A thumb presses the top arm of a pocket stapler, which drives the blade. Sizes in mm from the hinge axis, with the arm's front part level: x forward, z up.

- Base: 12.6 wide outside; the arm straddles it and turns on it.
- Hinge pin: fixed in the arm. It is 2.8 diameter on the head's side and narrows through a cone to a 2.3 tail on the other.
- Driver: a strip 9.3 wide lies flat under the arm at z = 12.3 from x = 63.5 forward, and turns down as the blade at x = 72.8. A 2.0 rivet at x = 67 holds it; the rivet's 90° head, 3.0 across, must end flush.
- Nose cap: slides on from the front over the rivet, up to x = 75.7, where its joint leans back 21° going down. A tooth under it, 3.6 wide, 2.2 long and 0.6 deep, with its front face at x = 60.2, must catch in the arm.
- Thumb: 100 N at about x = 70.
- Quantity: 500,000 a year, for indoor use.

With the thumb only about 3 mm behind the blade, the press hardly bends the arm, so 0.8 mm DC01 is enough. It is blanked, pressed to shape and painted. Inside it measures 13.0 mm, which leaves 0.2 mm a side over the base for play and paint.

The top is an arch of 385 mm radius that runs out into a flat from x = 64, where driver and cap need a plane seat. Shoulders of 2.4 mm radius join it to sides that lean in by 13°.

The pin's holes differ: 2.9 mm for the shank, and 2.4 mm on the tail's side, where the skirt seats on the cone. They are pierced after forming, so that they line up. The rivet's hole is countersunk to keep the top smooth under the cap. A slot 4.6 by 2.7 mm catches the tooth with 0.1 mm of play at its front face.

The front edge is cut back at 21° to meet the cap. Each side also has three slanted windows and a tab between two notches.

The part in FreeCAD (millimetres):

```python
"""Lever."""

import FreeCAD as App
import Part
from FreeCAD import Vector
from math import cos, radians, sin, tan

PIN_D = 2.8
TAIL_D = 2.3
SIDE_PLAY = 0.1
STAPLE_W = 9.4
MAG_T = 0.6
CHANNEL_HALF = STAPLE_W / 2 + 0.1  # takes No. 10 staples
MAG_HALF = CHANNEL_HALF + MAG_T
BASE_T = 0.8
BASE_HALF = MAG_HALF + SIDE_PLAY + BASE_T
LEVER_T, SHOULDER_R, LEAN, LEAN_DOWN, BLEND_R = 0.8, 2.4, 13, 4.0, 6  # the sides lean in below the shoulders
LEVER_HALF = BASE_HALF + SIDE_PLAY + 0.1 + LEVER_T  # with room for paint
SLOPE, TOP, ARCH_R, FLAT_FROM, LEVER_END = 4.3, 13.1, 385, 64, 75.7
SKIRT = [(-5.7, 7.1, 1.6), (-4.4, -4.9, 5), (27.1, -4.2, 1.1), (29.7, 2.7, 1.5), (31.8, 3.4, 0.4), (32.6, 5.4, 0.5), (33.6, 5.5, 0.45),
         (33.1, 3.1, 0.5), (35.7, 3.5, 0.5), (36.4, 5.8, 0.5), (37.6, 5.9, 0.5), (37.2, 4.3, 0.5), (55, 6.5, 200), (71.3, 7.8, 0.4)]
RAKE = 21  # of the front edge and the windows, off square to the flat
WINDOW_X, WINDOW_PITCH, WINDOW_L, WINDOW_H, WINDOW_DOWN = 66.9, 2.95, 1.75, 2.15, 2.35
TOOTH_X = -15.5
TOOTH_L = 2.2
TOOTH_W = 3.6
RIVET_X = 67
RIVET_D = 2.0
RIVET_HEAD_D = 3.0


def turned(x, z, angle):
    """A point swung upward about the hinge pin."""
    a = radians(angle)
    return x * cos(a) - z * sin(a), x * sin(a) + z * cos(a)


def rounded(corners):
    """The face inside an outline."""
    points = [Vector(c[0], c[1], 0) for c in corners]
    runs = []  # the points that each corner takes up: one if sharp, three if round
    for i, (x, y, *radius) in enumerate(corners):
        p = points[i]
        if radius:
            r = radius[0]
            u = (points[i - 1] - p).normalize()
            v = (points[(i + 1) % len(points)] - p).normalize()
            half_angle = u.getAngle(v) / 2
            reach = r / tan(half_angle)
            middle = p + (u + v).normalize() * (r / sin(half_angle) - r)
            runs.append([p + u * reach, middle, p + v * reach])
        else:
            runs.append([p])
    edges = []
    for i, run in enumerate(runs):
        edges.append(Part.LineSegment(runs[i - 1][-1], run[0]).toShape())
        if len(run) == 3:
            edges.append(Part.Arc(*run).toShape())
    return Part.Face(Part.Wire(edges))


def both_sides(corners):
    """An outline from its half on one side of the x axis."""
    return corners + [(x, -y, *r) for x, y, *r in reversed(corners)]


def shouldered(half, top, bottom, crease, radius, blend=BLEND_R):
    """Half a section whose side leans in from the height of the crease up to a round shoulder."""
    return [(half, bottom), (half, crease, blend), (half - (top - crease) * tan(radians(LEAN)), top, radius)]


def whole(half):
    """A section from its half on one side of the upright axis."""
    return rounded(half + [(-y, *rest) for y, *rest in reversed(half)])


def lever_form(under):
    """The arched body of the lever up to its outside (under = 0) or its inside (under = LEVER_T), with the flat level."""
    crease = TOP - LEAN_DOWN - under * tan(radians(LEAN / 2))
    section = whole(shouldered(LEVER_HALF - under, TOP - under, -TOP, crease, SHOULDER_R - under))
    # stand the section up in the YZ plane
    section.Placement = App.Placement(Vector(FLAT_FROM, 0, 0), App.Rotation(Vector(1, 1, 1), 120))
    arch = section.revolve(Vector(FLAT_FROM, 0, TOP - ARCH_R), Vector(0, -1, 0), 12.5)
    flat = section.extrude(Vector(LEVER_END + 5 - FLAT_FROM, 0, 0))
    return arch.fuse(flat).removeSplitter()


def raked(x, down):
    """The point so far down the lever's side on a raked line that meets the flat at x."""
    return x - down * tan(radians(RAKE)), TOP - down


def lever_side():
    """The lever's trimmed outline, with the flat level."""
    skirt = [(*turned(x, z, -SLOPE), r) for x, z, r in SKIRT]
    return [*skirt[:-1], (*raked(LEVER_END, TOP - skirt[-1][1]), skirt[-1][2]), raked(LEVER_END, -1), (skirt[0][0] + 8, TOP + 1), (skirt[0][0] + 8, skirt[0][1] + 1.7)]


def window(k):
    x = WINDOW_X + k * WINDOW_PITCH + WINDOW_DOWN * tan(radians(RAKE))
    return [(*raked(x + i * WINDOW_L / 2, WINDOW_DOWN + j * WINDOW_H / 2), 0.45) for i, j in ((-1, 1), (1, 1), (1, -1), (-1, -1))]


def tooth_slot():
    rear, front, half = LEVER_END + TOOTH_X - TOOTH_L - 0.4, LEVER_END + TOOTH_X + 0.1, TOOTH_W / 2 + 0.5
    return both_sides([(rear, half, 0.4), (front, half, 0.4)])


def across(outline):
    """An outline seen from the side, extruded across the whole lever."""
    face = rounded(outline)
    face.Placement = App.Placement(Vector(0, -LEVER_HALF - 1, 0), App.Rotation(Vector(1, 0, 0), 90))
    return face.extrude(Vector(0, 2 * (LEVER_HALF + 1), 0))


lever = lever_form(0).cut(lever_form(LEVER_T)).common(across(lever_side()))
for k in range(3):
    lever = lever.cut(across(window(k)))
for side, d in ((1, PIN_D + 0.1), (-1, TAIL_D + 0.1)):
    lever = lever.cut(Part.makeCylinder(d / 2, LEVER_HALF + 1, Vector(0, 0, 0), Vector(0, -side, 0)))

rivet = Vector(RIVET_X, 0, TOP)
down = Vector(0, 0, -1)
lever = lever.cut(Part.makeCylinder((RIVET_D + 0.1) / 2, 3 * LEVER_T, rivet, down))
lever = lever.cut(Part.makeCone(RIVET_HEAD_D / 2, 0, RIVET_HEAD_D / 2, rivet, down))

slot = rounded(tooth_slot()).translated(Vector(0, 0, TOP - 2 * LEVER_T))
lever = lever.cut(slot.extrude(Vector(0, 0, 4 * LEVER_T)))

result = lever.removeSplitter()
Part.show(result)
```
